Needed: 100 a year of the sliding body that carries a gauge up and down two rods. Origin: screw axis, mid-height; y to the rear; mm.

- Bushes: two, Ø26 × 68, at x ±40. Circlip grooves in each leave 47.2 between their inner sides.
- A separate driven yoke lifts the bushes from below. Its nut, Ø28, reaches up to z −12 and must not touch this part, even when it sinks 4.6.
- Two M5 shoulder screws from below at (−30, 18) and (30, −18) keep yoke and part together.
- Gauge block: on the front, 46 wide; two M5 at x ±18.5, z 0, put in from the rear. It must not twist.
- Rear face: M3 at (±9.5, z 8) for a sensor and (−41, z 0) for a clip.
- Room: x ±57.5, y −42 to 33, but only to y 26 where the yoke's flag rises behind this part (x −1 to 8 up to z 0, from there sloping down to z −34 at x 41).
- Load: about 10 N, 83 in front. Total moving weight: under 25 N.

The bushes decide the height. At 47.2 mm the body just fits between the circlips, so they hold the bushes without presses or glue. Both 26 mm seats are milled in one set-up, because bushes out of parallel would bind on the rods.

Aluminium keeps the moving weight down. The block is 112 × 50 mm, which leaves 3 mm of wall outside each bush and 1.5 mm to the column's skin.

A 29 mm hole in the middle lets the nut pass with 0.5 mm all round. The lift therefore pushes only on the bushes, and the carriage is free to stay behind when the yoke sinks.

The front has a groove 46.1 mm wide and 2 mm deep. It keeps the gauge block square, while two 5.5 mm holes through the whole depth take its screws. The load's moment, 10 N × 83 mm = 0.8 N m, is small for bushes 68 mm long. The threads for keepers, sensor and clip are blind.

The model, in build123d:

```python
"""Carriage."""

from build123d import *

PITCH = {3: 0.5, 4: 0.7, 5: 0.8, 6: 1, 8: 1.25}
TAP_DRILL = {3: 2.5, 4: 3.3, 5: 4.2, 6: 5, 8: 6.8}
CLEARANCE = {3: 3.4, 4: 4.5, 5: 5.5, 6: 6.6, 8: 9}
ROD_SPAN = 80
RODS = [(-ROD_SPAN / 2, 0), (ROD_SPAN / 2, 0)]
BUSH_D = 26
OVER_GROOVES = 49.8
CLIP_GROOVE_W = 1.3
NUT_PASSAGE_D = 29
CARRIAGE, CARRIAGE_GROOVE = (112, 50, OVER_GROOVES - 2 * CLIP_GROOVE_W), 2
KEEPER_THREAD = 5
KEEPERS = [(-30, 18), (30, -18)]
KEEPER_TAP = 11
LIFT_OFF_Z = 8
SENSOR_HOLES = 19
P_CLIP_AT = (-41, 0)
BLOCK_NECK = 46
BLOCK_SCREW_SPAN = 37
GROOVE_W = BLOCK_NECK + 0.1
UP = (0, 0, 1)
DOWN = (0, 0, -1)
REAR = (0, 1, 0)
UNDER = (Align.CENTER, Align.CENTER, Align.MAX)


def facing(way, *points):
    """Places on a face that looks that way."""
    return [Plane(point, (0, 1, 0) if way[0] else (1, 0, 0), way).location for point in points]


def level(z, points, way=UP):
    """Places of a plan pattern at one height."""
    return facing(way, *[(x, y, z) for x, y in points])


def pair_of(x_span, y_span, centre=(0, 0)):
    return [(centre[0] + i * x_span / 2, centre[1] + i * y_span / 2) for i in (-1, 1)]


def drill(places, diameter, depth):
    with Locations(*places):
        Cylinder(diameter / 2, depth, align=UNDER, mode=Mode.SUBTRACT)


def tap_blind(places, size, depth):
    """A thread, with its core hole two pitches deeper."""
    drill(places, TAP_DRILL[size], depth + 2 * PITCH[size])
    drill(places, size, depth)


LIFT_OFF_SCREWS = pair_of(SENSOR_HOLES, 0, (0, LIFT_OFF_Z))

width, depth, height = CARRIAGE
with BuildPart() as carriage:
    with BuildSketch():
        RectangleRounded(width, depth, 10)
    extrude(amount=height / 2, both=True)
    with Locations((0, -depth / 2)):
        Box(GROOVE_W, 2 * CARRIAGE_GROOVE, height, mode=Mode.SUBTRACT)
    drill(level(height / 2, RODS), BUSH_D, height)
    drill([(0, 0, height / 2)], NUT_PASSAGE_D, height)
    drill(level(0, pair_of(BLOCK_SCREW_SPAN, 0, (0, depth / 2)), REAR), CLEARANCE[5], depth)
    tap_blind(level(-height / 2, KEEPERS, DOWN), KEEPER_THREAD, KEEPER_TAP)
    tap_blind(facing(REAR, *[(x, depth / 2, z) for x, z in [*LIFT_OFF_SCREWS, P_CLIP_AT]]), 3, 7.5)

result = carriage.part
```
